The last gear of a hobby servo drives the horn directly. It has to deliver 1.96 N m at stall, with up to 196 N sideways on the spline. Take z = 0 at the lower face of its lower bearing.

- Driving pinion: 11 teeth, module 0.5, profile shift +0.4, axis 11.25 mm away; 34 teeth are needed, between z 1.4 and 5.3.
- Above them a 14.5 mm wheel on the pinion's axis passes from z 5.75 to 7.95.
- Bearings, both 6 x 10 x 2.5 mm: the lower at z 0 to 2.5 on a fixed post inside the gear, the upper at z 8.4 to 10.9 in the housing.
- An O-ring, 6 x 0.8 mm, seals the housing on the shaft between z 10.9 and 11.85.
- An acetal coupler, 8.04 x 3.04 x 1.8 mm with round ends, is pressed into the gear above the lower bearing, from z 2.7.
- Housing stops stand 95 degrees either side of neutral, from z 5.7 up, outside radius 5.2.
- Horn: 25-tooth spline, 5.9 mm, z 12.3 to 16.5, with an M3 screw.

The spline end sees spray. 100,000 a year.

At stall the teeth carry 1.96 / 0.0085 = 230 N. Over a 3.9 mm face that is about 340 MPa at the root, too much for brass. Stainless 420 hardens to take it and resists spray at the spline.

Teeth, spline, coupler pocket and stop form one shape that would need several cutting set-ups. Metal injection moulding makes them together at this volume. Afterwards the M3 thread is tapped, the gear is hardened, and both bearing seats are ground, the upper one on to z 12.0, because the O-ring runs there.

The hub is 11.8 mm across, which leaves 0.9 mm round the lower bearing. That outer ring is pressed in. The shaft is 5.99 mm, so the upper inner ring slips on and the housing can be lifted off. Between teeth and upper bearing the shoulder is 6.8 mm, 0.6 mm clear of the passing wheel.

The dog is 2.0 mm wide, at radius 5.2 to 7.5, and rises 2.6 mm. It points away from the pinion at neutral, so it never reaches the wheel. A 1.5 mm recess cores out the web, except at the dog's foot.

The part in CadQuery (millimetres):

```python
"""Output gear.

Names that end in _Z are levels above the servo's bottom face; the part is drawn from OUTPUT_Z, which is the brief's z = 0.
Gears 1 to 3 come before this one in the train, and their thicknesses set its levels.
"""

import math
import cadquery as cq

WIDTH = 20.5
DRAFT = 0.5
LEAD_IN = 0.3
BREAK = 0.1
SHIFT = 0.4  # of the driving pinion; this gear takes the opposite, which keeps the standard centre distance
MESH_4 = (0.5, 11, 34, -SHIFT)
PRESSURE_ANGLE, ROOT_FILLET = 20, 0.2  # degrees, modules
BACKLASH = 0.03  # of each mesh, taken off the wheel; with the play of all bores the output has 0.9 degrees
WHEEL_1_T, WHEEL_2_T, WHEEL_3_T, OUTPUT_T = 1.0, 1.5, 2.2, 3.9
WHEEL_GAP = 0.45
THRUST = 0.3  # a stub stands this far out of its wheel and takes the end thrust
GEAR_1_Z = 24.8
WHEEL_1_Z = GEAR_1_Z + THRUST
WHEEL_2_Z = WHEEL_1_Z + WHEEL_1_T + WHEEL_GAP
GEAR_3_Z = WHEEL_2_Z + WHEEL_2_T + WHEEL_GAP  # the output's teeth start here too
WHEEL_3_Z = GEAR_3_Z + OUTPUT_T + WHEEL_GAP
GEARS_TOP_Z = WHEEL_3_Z + WHEEL_3_T + THRUST
SPLINE_D, SPLINE_TEETH, SPLINE_ROOT_D, SPLINE_LAND = 5.9, 25, 5.3, 0.15
SPLINE_Z, TIP_Z, TIP_CHAMFER = 39.4, 43.6, 0.5
HORN_THREAD, HORN_PITCH, HORN_SINK = 3.0, 0.5, 3.3
HORN_THREAD_L, HORN_DRILL_L, DRILL_POINT = 6.0, 7.5, 140
DIMPLE_D, DIMPLE_R, DIMPLE_ANGLE = 0.6, 2.0, 148
BEARING_BORE, BEARING_D, BEARING_T = 6.0, 10.0, 2.5  # MR106, the size of this servo frame
OUTER_RING_BORE = 8.9
SHOULDER_D = 6.8
OUTPUT_Z, HUB_D, RING_RELIEF = 27.1, 11.8, 0.2  # a hub under the teeth takes the lower bearing, 8.4 from the upper
METAL_PRESS = 0.005
RING_SLIP = 0.01
COUPLER_L = 8.0
COUPLER_W = 3.0
COUPLER_T = 1.8
COUPLER_Z = OUTPUT_Z + BEARING_T + RING_RELIEF
WEB_R, WEB_RECESS = (4.6, 6.7), 1.5  # the wheel is cored out from above, but for the dog's foot
DOG_R, DOG_W, DOG_TOP_Z = (5.2, 7.5), 2.0, 35.0  # the stop dog on the output gear


def level(z):
    return cq.Workplane("XY", origin=(0, 0, z))


def tip_radius(module, teeth, shift):
    return module * (teeth / 2 + 1 + shift)


def wheel_radius(mesh):
    return tip_radius(mesh[0], mesh[2], mesh[3])


def ring_of(gap, count, start_angle=0.0):
    return (
        cq.Workplane("XY")
        .polarArray(0, start_angle, 360, count)
        .eachpoint(lambda loc: gap.val().moved(loc), True)
    )


def tooth_gaps(module, teeth, shift, height, backlash=0.0):
    """The gaps between involute teeth, one tooth standing on +X."""
    pressure = math.radians(PRESSURE_ANGLE)
    base = module * teeth / 2 * math.cos(pressure)
    root = module * (teeth / 2 - 1.25 + shift)
    outside = tip_radius(module, teeth, shift) + 0.05 * module
    thickness = module * (math.pi / 2 + 2 * shift * math.tan(pressure)) - backlash

    def flank(r, side):
        roll = math.acos(min(base / r, 1))
        half_tooth = thickness / (module * teeth) + (math.tan(pressure) - pressure) - (math.tan(roll) - roll)
        a = side * (math.pi / teeth - half_tooth)
        return r * math.cos(a), r * math.sin(a)

    radii = [base + (outside - base) * f for f in (0, 0.1, 0.3, 0.6, 1)]
    right = [flank(r, -1) for r in radii]
    left = [flank(r, 1) for r in reversed(radii)]
    gap = (
        cq.Workplane("XY")
        .moveTo(*flank(root, -1))
        .lineTo(*right[0])  # below the base circle the flank is radial
        .spline(right[1:], includeCurrent=True)
        .threePointArc((outside + 0.05 * module, 0), left[0])
        .spline(left[1:], includeCurrent=True)
        .lineTo(*flank(root, 1))
        .threePointArc((root, 0), flank(root, -1))
        .close()
        .extrude(height)
        .edges("|Z")
        .edges("<X")
        .fillet(ROOT_FILLET * module)
    )
    return ring_of(gap, teeth, 180 / teeth)


def spline_gaps(height):
    """The straight-sided grooves of the spline, with a land at each root and each crest."""
    root, crest = SPLINE_ROOT_D / 2, SPLINE_D / 2
    mouth = crest * math.sin(math.pi / SPLINE_TEETH) - SPLINE_LAND / 2
    gap = (
        cq.Workplane("XY")
        .polyline([
            (root, -SPLINE_LAND / 2), (crest, -mouth), (crest + SPLINE_LAND, 0), (crest, mouth), (root, SPLINE_LAND / 2)])
        .close()
        .extrude(height)
    )
    return ring_of(gap, SPLINE_TEETH)


def output_profile(stock=0.0):
    """Half the section of the output gear, from the pocket's roof round to the spline's tip; stock is left on both bearing seats."""
    tip, spline_z, shoulder_z, teeth_z = (z - OUTPUT_Z for z in (TIP_Z, SPLINE_Z, GEARS_TOP_Z, GEAR_3_Z))
    shaft_r, seat_r = (BEARING_BORE - RING_SLIP) / 2 + stock, (BEARING_D - METAL_PRESS) / 2
    rim_r, top, relief_z = wheel_radius(MESH_4), teeth_z + OUTPUT_T, BEARING_T + RING_RELIEF
    return [
        (0, relief_z), (OUTER_RING_BORE / 2, relief_z), (OUTER_RING_BORE / 2, BEARING_T),  # relief over the lower bearing's inner ring
        (seat_r - stock, BEARING_T), (seat_r - stock, LEAD_IN + stock), (seat_r + LEAD_IN, 0), (HUB_D / 2, 0), (HUB_D / 2, teeth_z),
        (rim_r, teeth_z), (rim_r, top - BREAK), (rim_r - BREAK, top), (SHOULDER_D / 2, top), (SHOULDER_D / 2, shoulder_z),
        (shaft_r, shoulder_z), (shaft_r, spline_z - LEAD_IN), (SPLINE_D / 2, spline_z),
        (SPLINE_D / 2, tip - TIP_CHAMFER), (SPLINE_D / 2 - TIP_CHAMFER, tip), (0, tip)]


def output_moulding(stock=0.0):
    """Gear, shaft, spline and stop dog in one. Its origin is the middle of the hub's underside."""
    tip, spline_z, teeth_z = (z - OUTPUT_Z for z in (TIP_Z, SPLINE_Z, GEAR_3_Z))
    top = teeth_z + OUTPUT_T
    gear = cq.Workplane("XZ").polyline(output_profile(stock)).close().revolve(360, (0, 0, 0), (0, 1, 0))
    teeth = tooth_gaps(MESH_4[0], MESH_4[2], MESH_4[3], OUTPUT_T, BACKLASH)
    gear = gear.cut(teeth.translate((0, 0, teeth_z)))
    gear = gear.cut(spline_gaps(tip - spline_z).translate((0, 0, spline_z)))

    # pocket for the coupler
    gear = gear.cut(level(COUPLER_Z - OUTPUT_Z).slot2D(COUPLER_L, COUPLER_W).extrude(COUPLER_T))

    recess = (
        level(top)
        .circle(WEB_R[1])
        .circle(WEB_R[0])
        .extrude(-WEB_RECESS)
        .cut(level(top).center(-WIDTH / 2, 0).rect(WIDTH, 2 * DOG_W).extrude(-WEB_RECESS))
        .edges("|Z")
        .filter(lambda e: e.Center().x < 0)
        .fillet(LEAD_IN)
    )
    gear = gear.cut(recess)

    # stop dog, which points away from the driving pinion at neutral
    foot = cq.Sketch().rect(DOG_R[1] - DOG_R[0], DOG_W).vertices().fillet(BREAK)
    dog = (
        cq.Workplane("XY", origin=(-sum(DOG_R) / 2, 0, top))
        .placeSketch(foot)
        .extrude(DOG_TOP_Z - GEAR_3_Z - OUTPUT_T, taper=DRAFT)
    )
    gear = gear.union(dog)

    # index dimple
    a = math.radians(DIMPLE_ANGLE)
    apex = cq.Vector(DIMPLE_R * math.cos(a), DIMPLE_R * math.sin(a), tip - DIMPLE_D / 2)
    return gear.cut(cq.Workplane(obj=cq.Solid.makeCone(0, DIMPLE_D / 2, DIMPLE_D / 2, apex)))


core_r = (HORN_THREAD - HORN_PITCH) / 2
point_l = core_r / math.tan(math.radians(DRILL_POINT / 2))
drill_point = cq.Solid.makeCone(0, core_r, point_l, cq.Vector(0, 0, TIP_Z - OUTPUT_Z - HORN_DRILL_L - point_l))
gear = (
    output_moulding()
    .faces(">Z")
    .workplane(origin=(0, 0, 0))
    .cskHole(HORN_THREAD, HORN_SINK, 90, HORN_THREAD_L)  # M3 for the horn's screw
    .faces(">Z")
    .workplane(origin=(0, 0, 0))
    .hole(2 * core_r, HORN_DRILL_L)
    .cut(cq.Workplane(obj=drill_point))
)

result = gear
```
